A motor's angle is read from a round magnet, 6 mm across and 2.5 mm thick and magnetised across its diameter, which this part must hold true on the end of the shaft at up to 750 rpm. The shaft is 5 mm across and stands 3.2 mm out of a square hub, and the magnet's outer face must lie 6 mm from the hub's end to suit the sensor beyond it. Once it is fitted, a brake disc with a 9 mm square hole has to pass over it onto the hub. It runs warm, close to the motor; 500 are needed a year.

The sensor should see only the magnet's field, so the holder must not be magnetic. Brass is, besides, quick to turn from bar.

The outside is 8 mm, which passes the 9 mm square with 0.5 mm to spare on each side. The cap is 5.5 mm long and stands against the hub. The magnet sits 2 mm deep and shows 0.5 mm, which puts its face at 6 mm without any measuring.

Both seats are cut in one chucking, because a magnet off the axis would upset the angle reading. The 5.04 mm bore meets the 6.04 mm seat in a small shoulder, and the magnet rests on that and not on the shaft, whose end stays 0.3 mm away. Each seat has 0.04 mm for adhesive and a lead-in at its mouth. The wall round the magnet is about 1 mm.

CAD program (CadQuery, mm):

```python
"""Magnet cap. Centres the encoder's magnet on the motor's rear shaft

The magnet's seat opens at z = 0; the end at z = 5.5 stands against the hub.
"""

import cadquery as cq

LEAD_IN = 0.3
GLUE_PLAY = 0.04
MOTOR_SHAFT_D = 5
MAGNET_D = 6
CAP_D, CAP_H, CAP_SEAT = 8, 5.5, 2


def bored(cap, face, d, depth, lead_in=LEAD_IN):
    """A seat with a lead-in."""
    return cap.faces(face).workplane().cskHole(d, d + 2 * lead_in, 90, depth)


cap = cq.Workplane("XY").circle(CAP_D / 2).extrude(CAP_H)
cap = bored(cap, ">Z", MOTOR_SHAFT_D + GLUE_PLAY, CAP_H)
cap = bored(cap, "<Z", MAGNET_D + GLUE_PLAY, CAP_SEAT)

result = cap
```
